Twelve blades in a lettuce cutter's removable cartridge stand in slits that are open underneath. Along each of the four sides something must carry their ends and keep them in when the cartridge is lifted out.

Distances are from the cartridge's centre, in mm:
- The aluminium holder has a recess 3.42 deep, which reaches out to 101.75 and is 140.5 long, with 6 mm outer corners. M3 threads are tapped in it at 95.5 out and ±50.8 along.
- Six blades, 0.61 thick, end at 99 and are spaced 25.4 apart, up to ±63.5 along.
- The cartridge stands on a flat ledge from 89.5 outwards; nothing may project below it or inside 89.5.
- One blade end can press down with 138 N.
- Screws are ISO 2009 countersunk, head Ø5.5.
- Wet, acid food, washed by hand.
- Yearly need: 12,000.

With a ledge right under it, this strip is squeezed and not bent. A blade end bears on 0.61 × 9.5 = 5.8 mm², so 138 N gives 24 MPa. That would wear a groove in plastic over time, but 304 stainless takes it and doesn't rust.

The strip is 3.42 mm thick to fill the recess, so it lies flush and passes the load to the ledge; the screws only hold it while the cartridge is out. It is 12 mm wide, from 89.5 to 101.5, and so covers the whole blade end without showing in the opening. At 140 mm long it reaches 6.5 mm past the outer blades.

It is blanked from strip. The outer corners have the recess's 6 mm radius and the inner ones 2 mm. The two 3.4 mm holes leave 4.3 mm to the edge, less than 1.5 thicknesses, so I drill them instead of piercing them. Countersinks of 6.7 mm sink the screw heads below the face.

The part in FreeCAD (millimetres):

```python
"""Retainer.

The origin is the middle of the underside, which rests on the ledge, 95.5 mm out from the cartridge's centre.
+Y points outwards and +Z up into the recess.
"""

import FreeCAD as App
import Part
from FreeCAD import Vector

PITCH = 25.4
RETAINER_L = 140
RETAINER_W = 12
RETAINER_T = 3.42
RETAINER_R = 2
RECESS_R = 6
SCREW_HOLE = 3.4
COUNTERSINK = 6.7
SCREWS = [-2 * PITCH, 2 * PITCH]


def upright_edges(shape, y):
    return [
        e
        for e in shape.Edges
        if e.BoundBox.ZLength > RETAINER_T / 2
        and all(abs(v.Y - y) < 1e-4 for v in e.Vertexes)
    ]


result = Part.makeBox(
    RETAINER_L, RETAINER_W, RETAINER_T, Vector(-RETAINER_L / 2, -RETAINER_W / 2, 0)
)
result = result.makeFillet(RECESS_R, upright_edges(result, RETAINER_W / 2))
result = result.makeFillet(RETAINER_R, upright_edges(result, -RETAINER_W / 2))

for x in SCREWS:
    result = result.cut(Part.makeCylinder(SCREW_HOLE / 2, RETAINER_T + 2, Vector(x, 0, -1)))
    # 90 degree countersink, open at the underside
    result = result.cut(Part.makeCone(COUNTERSINK / 2, 0, COUNTERSINK / 2, Vector(x, 0, 0)))

Part.show(result)
```
